At the tail of a racing quadcopter, one piece must hold the battery plug, a capacitor and an antenna on two 5 mm posts, and survive crashes. Take the datum midway between the posts' upper ends, x aft, y right: the posts are at (0, ±12.5). A plate screwed onto their upper ends reaches about 3 mm aft of their axes at the posts, but its edge is scooped to 1 mm midway between them. The upright plug, 10.2 x 5.2 x 10.7 mm with 0.4 mm deep finger recesses, stands at (10.8, 9.8), its long side 30 degrees clockwise of x from above; its leads leave below through sleeves 8.4 x 3.4 mm overall. The 10 mm capacitor stands at (8, 0.3), and both tops are 0.7 mm above the datum. The antenna's 2.6 mm stem enters at (13, −8.2), rising at 42 degrees, aft and 4 degrees to the left, and its lead ends in a plug 2 mm wide and 1.6 mm high. Plugging pushes and pulls with 20 N. Volume is 2,000 a year.

Four round things and a plug, gripped without screws, suit one soft moulding in TPU. It is 11 mm high at the posts and drafted 0.6 degrees outside.

The seats are undersized: 4.8 mm for the posts, 9.76 mm for the capacitor and 0.3 mm under for the plug. Each has a 0.4 mm lead-in.

The plug stands on a 1 mm floor. Its 8.6 x 3.6 mm window passes the sleeved leads and leaves about 20 mm² of ledge, so 20 N presses with 1 MPa. Against the pull, two barbs sit in the plug's recesses. Fingers on two outside ribs press them home. That hold, and the sleeves' friction against the push, need a test; a pull only brings the sleeves up against the plate.

A 6 mm tube carries the antenna. Its 2.4 mm bore grips the stem and stretches round the plug. It slants across the mould's opening direction, so it is drilled afterwards. Notches beside the capacitor are rounded to avoid thin fins of mould steel.

CAD program (build123d, mm):

```python
"""Tail holder. Sleeves on both posts, with seats for capacitor, battery plug and antenna; from its lower edge.
The origin lies 50 ahead of the brief's datum and 11 below it."""

import math
from build123d import *

FLOOR_GAP = 2  # from the ground to the frame; BAY_Z, HOLDER_Z, XT_TOP and AERIAL_AT count from the ground too
BASE_T = 3.2
BASE_Z = FLOOR_GAP + BASE_T
POST_X, POST_Y, POST_D, POST_L = 50, 12.5, 5, 24
BAY_Z = BASE_Z + POST_L
SLEEVE_D, SLEEVE_BLEND = 7.4, 0.75
SLEEVE_GRIP, CAN_GRIP, XT_GRIP = 0.2, 0.24, 0.3  # the soft seats are so much under size
SOFT_LEAD = 0.4  # lead-in at the mouth of each soft seat
SOFT_DRAFT = 0.6  # moulded
HOLDER_H, HOLDER_WALL, HOLDER_WEB = 11, 1.3, 2
HOLDER_Z = BAY_Z - HOLDER_H
XT_X, XT_Y, XT_ANGLE, XT_TOP = 60.8, 9.8, -30, 29.9
CAN_X = 58
CAN_Y = 0.3
CAN_D = 10
XT_L = 10.2
XT_W = 5.2
XT_H = 10.7
XT_CORNER = 1.4
XT_RECESS_L, XT_RECESS_DEEP, XT_RECESS_H, XT_RECESS_Z = 6, 0.4, 3, 1.2  # the plug's finger recesses, from its foot
XT_FLOOR, XT_WINDOW = XT_TOP - XT_H - HOLDER_Z, (8.6, 3.6)  # the plug stands on a floor, with a window for its leads
RIB_L, RIB_H, RIB_OUT, RIB_ZS = 8, 1.2, 0.7, (3, 8)
AERIAL_AT, AERIAL_RISE, AERIAL_YAW = (63, -8.2, 29.2), 42, -4
AERIAL_TUBE_D = 6
AERIAL_TUBE_L = 11
AERIAL_BORE = 2.4


def rounded_outline(corners):
    """A face inside corners (x, y, radius), each rounded by its own radius."""
    arcs = []
    for before, (x, y, r), after in zip(corners[-1:] + corners, corners, corners[1:] + corners):
        p = Vector(x, y)
        u, v = (Vector(*before[:2]) - p).normalized(), (Vector(*after[:2]) - p).normalized()
        half = math.acos(u.dot(v)) / 2
        reach = r / math.tan(half)
        arcs.append((p + u * reach, p + (u + v).normalized() * (r / math.sin(half) - r), p + v * reach))
    with BuildSketch() as outline:
        with BuildLine():
            for (a, m, b), following in zip(arcs, arcs[1:] + arcs):
                if (a - b).length > 1e-6:
                    ThreePointArc(a, m, b)
                Line(b, following[0])
        make_face()
    face = outline.sketch.face()
    return face if face.normal_at().Z > 0 else -face


def section(points):
    """A half section (radius, z) to revolve about z."""
    with BuildSketch(Plane.XZ) as half:
        Polygon(*points, align=None)
    return half.sketch


def soft_seat(d, height):
    """The room in a soft sleeve, with a lead-in at its lower mouth."""
    with BuildPart() as room:
        revolve(section([(0, 0), (d / 2 + SOFT_LEAD, 0), (d / 2, SOFT_LEAD), (d / 2, height), (0, height)]), Axis.Z)
    return room.part


def xt30_outline(inset=0):
    """The XT30's section: square at the plus end, bevelled at the minus end."""
    l, w, c = XT_L / 2 - inset, XT_W / 2 - inset, XT_CORNER - 0.6 * inset
    return rounded_outline([(-l, -w, 0.4), (l - c, -w, 0.8), (l, c - w, 0.8), (l, w - c, 0.8), (l - c, w, 0.8), (-l, w, 0.4)])


def plug_seat():
    """The room for the battery plug, from the holder's lower edge. The floor takes the push of plugging. The walls' grip and two barbs in the plug's recesses
    take the pull; the fingers that hold the ribbed block press the barbs home."""
    wall, foot = (XT_W - XT_GRIP) / 2, XT_FLOOR + XT_RECESS_Z
    tip = XT_W / 2 - XT_RECESS_DEEP
    bore, mouth = xt30_outline(XT_GRIP / 2), xt30_outline(XT_GRIP / 2 - SOFT_LEAD)
    with BuildPart() as seat:
        loft([Pos(0, 0, XT_FLOOR) * bore, Pos(0, 0, HOLDER_H - SOFT_LEAD) * bore, Pos(0, 0, HOLDER_H) * mouth], ruled=True)
        with BuildSketch(Plane.YZ):
            Polygon((wall, foot), (wall, foot + XT_RECESS_H - 0.4), (tip, foot + 1), (tip, foot), align=None)
            mirror(about=Plane.YZ)
        extrude(amount=XT_RECESS_L / 2 - 0.3, both=True, mode=Mode.SUBTRACT)
        with BuildSketch():
            SlotOverall(*XT_WINDOW)
        extrude(amount=XT_FLOOR)
    return seat.part


XT_PLACE = Pos(XT_X, XT_Y) * Rot(0, 0, XT_ANGLE)
AERIAL_PLACE = Pos(*AERIAL_AT) * Rot(0, 0, AERIAL_YAW) * Rot(0, 90 - AERIAL_RISE, 0)
drilled = True

aerial = Pos(0, 0, -HOLDER_Z) * AERIAL_PLACE
block_l, block_w = XT_L + 2 * HOLDER_WALL, XT_W + 2 * HOLDER_WALL
web = Vector(CAN_X - POST_X, CAN_Y + POST_Y)
post_seat, can_seat = soft_seat(POST_D - SLEEVE_GRIP, HOLDER_H), Pos(CAN_X, CAN_Y, HOLDER_H) * Rot(180, 0, 0) * soft_seat(CAN_D - CAN_GRIP, HOLDER_H)
with BuildPart() as holder:
    with BuildSketch():
        with Locations((CAN_X, CAN_Y)):
            Circle(CAN_D / 2 + HOLDER_WALL)
        with Locations(XT_PLACE):
            RectangleRounded(block_l, block_w, HOLDER_WALL)
        offset(amount=SLEEVE_BLEND)
        offset(amount=-SLEEVE_BLEND)  # rounds both notches between ring and block, where the mould's steel would run out to a fin
        with Locations((POST_X, POST_Y), (POST_X, -POST_Y)):
            Circle(SLEEVE_D / 2)
        with Locations((POST_X, POST_Y)):
            Rectangle(SLEEVE_D + 0.4, SLEEVE_D, align=(Align.MIN, Align.CENTER))  # bridge to the plug's block
        with Locations((POST_X, -POST_Y)):
            Rectangle(web.length, HOLDER_WEB, rotation=math.degrees(math.atan2(web.Y, web.X)), align=(Align.MIN, Align.CENTER))
    extrude(amount=HOLDER_H, taper=SOFT_DRAFT)
    with BuildSketch(*[Plane(XT_PLACE).offset(z) for z in RIB_ZS]):
        with Locations((0, block_w / 2)):
            Trapezoid(RIB_L + 2 * RIB_OUT, 2 * RIB_OUT, 45)  # finger ribs
    extrude(amount=RIB_H / 2, both=True)
    with Locations(aerial):
        Cylinder(AERIAL_TUBE_D / 2, AERIAL_TUBE_L, align=(Align.CENTER, Align.CENTER, Align.MAX))
        if drilled:
            CounterSinkHole(AERIAL_BORE / 2, AERIAL_BORE / 2 + SOFT_LEAD, counter_sink_angle=90)  # right through, for the antenna's lead and plug
    with Locations((POST_X, POST_Y), (POST_X, -POST_Y)):
        add(post_seat, mode=Mode.SUBTRACT)
    add([can_seat, XT_PLACE * plug_seat()], mode=Mode.SUBTRACT)

result = holder.part
```
